- Joins two drives of a robot's shoulder whose axes cross at right angles. That crossing is the datum.
- Pitch drive: its 36 mm output hub faces the datum from 39 mm away, with a pilot 10 mm across and 2 mm high and six M3 threads on a 30 mm circle.
- Roll drive: a drum 58 mm across lies over the datum. Its mounting face is 35 mm out on the roll axis, with six M3 threads on a 50 mm circle. A 36 mm hub turns in its middle.
- The arm's link turns from 40 mm outward on the roll axis.
- Two 3.5 mm cables pass between the pitch hub and the drum.
- Load: an arm of 3.4 kg with its payload; 20 N m peak from either drive.
- Visible at the shoulder. 120 a year.

Between the drum's mounting face and the turning link there are 5 mm, so a thin, stiff plate is needed. A 4 mm S355 plate leaves 1 mm there. It is cut by laser, bent once to a right angle with a 5 mm inside radius, drilled in a jig and blackened.

The foot is 40 mm wide, which covers the 36 mm hub, and has a 10.2 mm hole for the pilot. Its inner face lies 35 mm from the drum's axis. The drum's radius is 29, so the cables get 6 mm.

The upright ends in a 59 mm eye that matches the drum, with a 37 mm bore round the turning hub. All twelve screw holes are countersunk, so no head stands in the cables' gap or in the link's way.

At peak, 20 N m twists the foot: 3 × 20,000 / (40 × 4²) = 94 MPa, against about 205 in shear.

The part in CadQuery (millimetres):

```python
"""Shoulder bracket. The origin is where the pitch axis (z) meets the foot's outer face; the datum is at z = 39, and the roll axis runs outward from it along +x."""

import cadquery as cq

CLEAR = {2: 2.4, 2.5: 2.9, 3: 3.4, 4: 4.5, 5: 5.5, 6: 6.6, 8: 9}  # ISO 273, medium
SUNK_HEAD = 2.24  # ISO 10642, times the thread
PLATE_T = 4
BEND_R = 5
TAIL_R = 6
BRACKET_REACH = 39  # shoulder bracket: from each outer face to the other leg's axis

screws = 6  # in the mounting face, and in the hub
mount_pcd = 50
hub_d = 36
hub_pcd = 30
HUB_PILOT = 10

width, tail, reach, rise, eye = 40, 20, BRACKET_REACH, BRACKET_REACH, 29.5
foot_bore, eye_bore = HUB_PILOT + 0.2, hub_d + 1

bend, half = BEND_R + PLATE_T, width / 2
foot_face = cq.Workplane("XY", origin=(0, 0, PLATE_T))
eye_face = cq.Workplane("YZ", origin=(reach, 0, rise))

piece = (
    cq.Workplane("XZ")
    .moveTo(-tail, 0)
    .lineTo(reach - bend, 0)
    .tangentArcPoint((reach, bend), relative=False)
    .lineTo(reach, rise)
    .lineTo(reach - PLATE_T, rise)
    .lineTo(reach - PLATE_T, bend)
    .tangentArcPoint((reach - bend, PLATE_T), relative=False)
    .lineTo(-tail, PLATE_T)
    .close()
    .extrude(half, both=True)
    .edges("|Z and <X")
    .fillet(TAIL_R)
    .union(eye_face.circle(eye).extrude(-PLATE_T))
)

piece = (
    piece.copyWorkplane(foot_face)
    .pushPoints([(0, 0)])
    .hole(foot_bore)
    .polarArray(hub_pcd / 2, 180 / screws, 360, screws)
    .cskHole(CLEAR[3], SUNK_HEAD * 3, 90)
)

piece = (
    piece.copyWorkplane(eye_face)
    .pushPoints([(0, 0)])
    .hole(eye_bore)
    .polarArray(mount_pcd / 2, 0, 360, screws)
    .cskHole(CLEAR[3], SUNK_HEAD * 3, 90)
)

result = piece
```
